Two leads from a sensor tower enter the deck of a site robot through panel sockets, and this piece carries the sockets over an opening in the deck so that they can be wired on the bench. Measured from the point midway between the sockets, they sit 11 mm to each side along the robot; they have M10 x 0.75 threads and nuts 13 mm across flats. The opening is 41 mm along and 19 mm across with round ends, centred on the same point; the 3 mm deck has M3 threads 14 mm outboard and 23 mm to each side, and ends 35 mm outboard. It sees dust, splashes and tugs on the leads; we need 20 a year.

This is a flat cover with four holes, so it is laser-cut from 3 mm 5052 aluminium, which stays stiff when a lead is tugged.

The plate is 44 x 60 mm with corners of 6 mm. Its socket holes are 10.2 mm, and the nuts, 15 mm over their corners, pass through the 19 mm opening with the sockets already fitted. The two screw holes are 3.4 mm. A small notch in one end, 4 mm wide and 3 mm deep, is there for a screwdriver to lift the plate. It stands over solid deck, where a square edge would give the blade nothing to get under: so its inner edge has a 1 mm chamfer on the underside, 3 mm wide for a 3 mm blade and filed after cutting.

Both screws stand outboard of the opening. On the inboard side a plate 38 mm wide would lap the deck by only 0.5 mm, of which the play in the screw holes can take 0.2 mm, and a dry joint there would let splashes and dust into the body. So the inboard edge stands 6 mm further inboard, where the deck is free; that makes the plate 44 mm wide and the lap 6.5 mm. It is bedded on a thin bead of silicone sealant round the opening.

CAD program (CadQuery, mm):

```python
"""Gland plate. The origin is on its underside, 9 mm outboard of the point midway between the sockets; x points outboard, y along the robot, z up."""

import cadquery as cq

GLAND_PLATE = (44, 60, 3)
GLAND_PLATE_HOLES = [(-9, -11), (-9, 11)]
GLAND_PLATE_SCREWS = [(5, -23), (5, 23)]
DECK_SOCKET_D = 10
CLEARANCE = {2: 2.4, 2.5: 2.9, 3: 3.4, 4: 4.5, 5: 5.5, 6: 6.6}

# set inboard, to lap the deck by 6.5 there; bedded on silicone sealant
plate = (
    cq.Workplane("XY")
    .center(-3, 0)
    .rect(*GLAND_PLATE[:2])
    .extrude(GLAND_PLATE[2])
    .edges("|Z")
    .fillet(6)
    .faces(">Z")
    .workplane(origin=(0, 0, 0))
    .pushPoints(GLAND_PLATE_HOLES)
    .hole(DECK_SOCKET_D + 0.2)
)

# a notch to lift it by
notch = (
    cq.Workplane("XY")
    .center(-4, -GLAND_PLATE[1] / 2)
    .rect(4, 6)
    .extrude(GLAND_PLATE[2])
    .edges("|Z")
    .fillet(1)
)
plate = plate.cut(notch)

inner = 3 - GLAND_PLATE[1] / 2  # the notch's inner edge
# its 1 mm chamfer on the underside lets the blade in
chamfer = (
    cq.Workplane("YZ")
    .workplane(offset=-5.5)
    .polyline([(inner - 1, 0), (inner + 1, 0), (inner - 1, 2)])
    .close()
    .extrude(3)
)
plate = plate.cut(chamfer)

plate = (
    plate.faces(">Z")
    .workplane(origin=(0, 0, 0))
    .pushPoints(GLAND_PLATE_SCREWS)
    .hole(CLEARANCE[3])
)

result = plate
```
